Please design the mount that holds our equipment panels off their enclosure walls. One switch needs ten: six in the main cabinet and four in its side box. That makes 3,000 a year of a single design.

The cabinet wall is 2.5 mm steel sheet and the box wall 1.5 mm. Both have a 12 mm hole at each mount. Nothing may stand out of the wall's outer face, as the box is bolted flat against the cabinet. The panel's rear face must stand 25 mm from the wall's inner face. Both panels are 2.5 mm thick, with 12 mm holes, and are held by M10 flange nuts 10 mm high.

The heavier panel, with its switchgear, is estimated at 120 kg. It hangs on six mounts, so each carries 120 x 9.81 / 6 = 196 N downward. The enclosures stand outdoors, but the mounts stay dry inside.

One turned piece locates itself in the wall, spaces the panel and carries the thread. It is mild steel S235, since it is welded to sheet, and free-cutting steel welds badly.

A spigot of 11.9 finds the 12 mm hole and is plug-welded from outside. It is 1.5 long: flush in the box wall, and 1 short of the outer face in the cabinet wall, which leaves room for the weld. In the box wall a square end would leave none: the weld would stand out of the face that lies on the cabinet, and ground flush it would hardly hold. So the spigot's end has a chamfer of 1 x 45°. The weld fills a groove 1 deep and can be ground flush, and 0.5 of the full diameter is left to find the hole.

The collar is 25 high, as the panel asks, and 22 across, so that it props itself on the sheet. The panel's 196 N act 26 mm from the wall, or 5,100 N mm. Over the collar's radius of 11 this pulls the spigot with about 464 N, only 4 MPa on its 111 mm². Even a flush weld in the box wall, with a throat of 0.7 round the 12 mm hole, or 26 mm², would take this pull at 18 MPa.

The M10 stem is 18 long: 2.5 for the panel, 10 for the nut and 5.5 to spare. A relief 3 long at its root ends the thread cleanly, so the nut can run down onto the thin panel. The thread is masked when the enclosure is powder-coated.

The part in FreeCAD (millimetres):

```python
"""Collar stud. Its spigot finds the hole in the wall, where it is plug-welded."""

import FreeCAD as App
import Part
from FreeCAD import Vector

THIN_T = 1.5
COLLAR_D, COLLAR_H, COLLAR_THREAD, COLLAR_STUD_L, COLLAR_HOLE = 22, 25, 10, 18, 12
COLLAR_SPIGOT = COLLAR_HOLE - 0.1
WELD_GROOVE = 1  # chamfer on the spigot's end, which the plug weld fills
RELIEF_DEPTH, RELIEF_L = 1.2, 3  # behind turned threads


def turned(*profile):
    """A round piece from its half section, as (radius, z)."""
    points = [Vector(x, 0, z) for x, z in profile]
    face = Part.Face(Part.makePolygon(points + points[:1]))
    return face.revolve(Vector(0, 0, 0), Vector(0, 0, 1), 360)


r, collar, spigot, top = COLLAR_THREAD / 2, COLLAR_D / 2, COLLAR_SPIGOT / 2, COLLAR_H + COLLAR_STUD_L

result = turned((0, -THIN_T), (spigot - WELD_GROOVE, -THIN_T), (spigot, WELD_GROOVE - THIN_T), (spigot, 0),
                (collar, 0), (collar, COLLAR_H),
                (r - RELIEF_DEPTH, COLLAR_H), (r - RELIEF_DEPTH, COLLAR_H + RELIEF_L),
                (r, COLLAR_H + RELIEF_L), (r, top - 1), (r - 1, top), (0, top))
Part.show(result)
```
